- Keeps rain off a duplex outlet on a generator's upright control panel while no plug is in.
- Datum: the panel's face, midway between the two outlet faces; x across, y up, z outward.
- Outlet: two faces of 33.8 × 28.4 mm at y ±19.45, standing out to z 8.5.
- Frame round it: a flat rim of 46.7 × 84.7 mm at z 3. Two upright lips, 62 long, have their outer sides at x ±21.5 and reach from z 3 to 5.5; the flap holds itself shut on them.
- Hinge: a 2 mm pin along x at y 44.4, z 5.5, between lugs 23 mm apart.
- It swings up by as much as 159°, opened with one finger at about 5 N.
- The panel lies in a recess 19 mm deep, and the shut flap stays within it.
- Outdoor use; petrol may drip on it during filling.
- Quantity: 30,000 a year.

The flap must grip its frame without a latch, so I make it of rubber. Nitrile stands the petrol drips, but plain nitrile cracks outdoors from ozone and sun, soonest where it is kept stretched, as it is here. So it must be a blend of nitrile and PVC, which stands petrol and weather. One pressing gives hood, hinge and finger tab together.

- **Hood.** It is 46 by 84 mm with 1.8 mm walls and sits on the frame's rim. Its inner sides are 21.2 mm from the middle and the lips 21.5 mm, so each wall is stretched by at least 0.3 mm. That holds it shut.
- **Height.** The roof's inside is at 12.7 mm, 4.2 mm clear of the outlet. The outside is at 14.5 mm, within the recess.
- **Fold.** A V-shaped fold crosses the roof between the outlets. It ties the long walls together at mid-length, where they would spread most and lose their grip.
- **Hinge.** A 22.6 mm wide eye leaves 0.2 mm beside each lug, and its 2.2 mm bore turns freely on the pin. At 154° the hood's upper edge meets the panel; the last 5° press that soft edge in by 0.75 mm, for which a finger at the far end has nearly ten times the edge's lever.
- **Tab.** It is 26 mm wide at the lower edge and leans out by 22°, so that a finger gets behind it.

CAD program (build123d, mm):

```python
"""Duplex flap."""

import math
from build123d import *

WAYS = {"X": Vector(1, 0, 0), "Y": Vector(0, 1, 0), "Z": Vector(0, 0, 1)}
PLANES = {"X": Plane.YZ, "Y": Plane.XZ, "Z": Plane.XY}  # a sketch across X is drawn in (y, z), across Y in (x, z), across Z in (x, y)
DUPLEX_FLAP = (46, 84)
FLAP_H, FLAP_WALL, FLAP_ROUND, FRAME_T, FLAP_HINGE = 14.5, 1.8, 9, 3, (29, 2.4, 5.5)  # hinge: length, beyond the top edge, above the plate


def outline(corners, r=0):
    """A sketch through corners (u, v) or (u, v, radius); r rounds those that name no radius."""
    spots, ends, edges = [Vector(c[0], c[1]) for c in corners], [], []
    for k, (here, corner) in enumerate(zip(spots, corners)):
        radius = corner[2] if len(corner) > 2 else r
        if radius <= 0:
            ends.append((here, None, here))
            continue
        back, on = (spots[k - 1] - here).normalized(), (spots[(k + 1) % len(spots)] - here).normalized()
        half = math.acos(back.dot(on)) / 2
        leg = radius / math.tan(half)
        ends.append((here + back * leg, here + (back + on).normalized() * (radius / math.sin(half) - radius), here + on * leg))
    for k, (start, middle, end) in enumerate(ends):
        if (start - ends[k - 1][2]).length > 1e-6:
            edges.append(Edge.make_line(ends[k - 1][2], start))
        if middle is not None:
            edges.append(Edge.make_three_point_arc(start, middle, end))
    return Face(Wire(edges))


def oblong(u0, v0, u1, v1, r=0):
    return outline([(u0, v0), (u1, v0), (u1, v1), (u0, v1)], r)


def tile(w, h, r=0, at=(0, 0)):
    return oblong(at[0] - w / 2, at[1] - h / 2, at[0] + w / 2, at[1] + h / 2, r)


def disc(d, at=(0, 0)):
    return Face(Wire.make_circle(d / 2, Plane(origin=(*at, 0))))


def laid(sketch, axis, at):
    return Pos(WAYS[axis] * at) * (PLANES[axis] * sketch)


def prisms(sketches, axis, start, end, draft=0):
    """Sketches extruded along an axis; with draft they narrow from start to end."""
    way, out = WAYS[axis] * (end - start), []
    for sketch in sketches if isinstance(sketches, list) else [sketches]:
        solid = Solid.extrude(laid(sketch, axis, start), way)
        if draft:
            walls = [f for f in solid.faces() if abs(f.normal_at().dot(WAYS[axis])) < 0.5]
            solid = solid.draft(walls, Plane(WAYS[axis] * start, z_dir=way), draft)
        out.append(solid)
    return out


def prism(sketch, axis, start, end, draft=0):
    return prisms(sketch, axis, start, end, draft)[0]


def pad(sketches, axis, start, end, draft=0):
    add(prisms(sketches, axis, start, end, draft))


def pocket(sketches, axis, start, end, draft=0):
    add(prisms(sketches, axis, start, end, draft), mode=Mode.SUBTRACT)


def lofted(axis, *sections):
    """A body with straight flanks through sections (sketch, place along the axis)."""
    return Solid.make_loft([laid(sketch, axis, at).outer_wire() for sketch, at in sections], ruled=True)


def flap_section(size, by, z):
    return tile(size[0] - 2 * by, size[1] - 2 * by, FLAP_ROUND - by), z


def flap_room(size):
    return lofted("Z", *(flap_section(size, *step) for step in ((FLAP_WALL, FRAME_T), (FLAP_WALL + 0.4, FLAP_H - 3.8), (4.4, FLAP_H - FLAP_WALL))))


size = DUPLEX_FLAP
pads = 2

(w, h), (long, beyond, out) = size, FLAP_HINGE
pin, shoulder, each = (h / 2 + beyond, out), FLAP_H - 3, h / pads
with BuildPart() as p:
    add(lofted("Z", *(flap_section(size, *step) for step in ((0, FRAME_T), (0.4, shoulder), (3.6, FLAP_H)))))
    add(flap_room(size), mode=Mode.SUBTRACT)
    for y in (k * each - h / 2 for k in range(1, pads)):
        pad(outline([(y - 5, FLAP_H - 1), (y, shoulder - 2.2), (y + 5, FLAP_H - 1)]), "X", 3.4 - w / 2, w / 2 - 3.4)
        pad(tile(4, 2.4, 0, (y, shoulder - 0.6)), "X", 1.2 - w / 2, w / 2 - 1.2)
        pocket(outline([(y - 3.4, FLAP_H + 0.2), (y, shoulder + 0.2), (y + 3.4, FLAP_H + 0.2)]), "X", -w, w)
    pad([disc(5.4, pin), oblong(h / 2 - 1, out - 1, pin[0], out + 2.2)], "X", 3.2 - long / 2, long / 2 - 3.2)
    pocket(disc(2.2, pin), "X", -long, long)
    tab = prism(outline([(-13, 1), (-12, -11, 10), (12, -11, 10), (13, 1)]), "Z", -1, 1)
    add(Pos(0, 0.2 - h / 2, shoulder - 1.4) * Rot(-22, 0, 0) * tab)

result = p.part
```
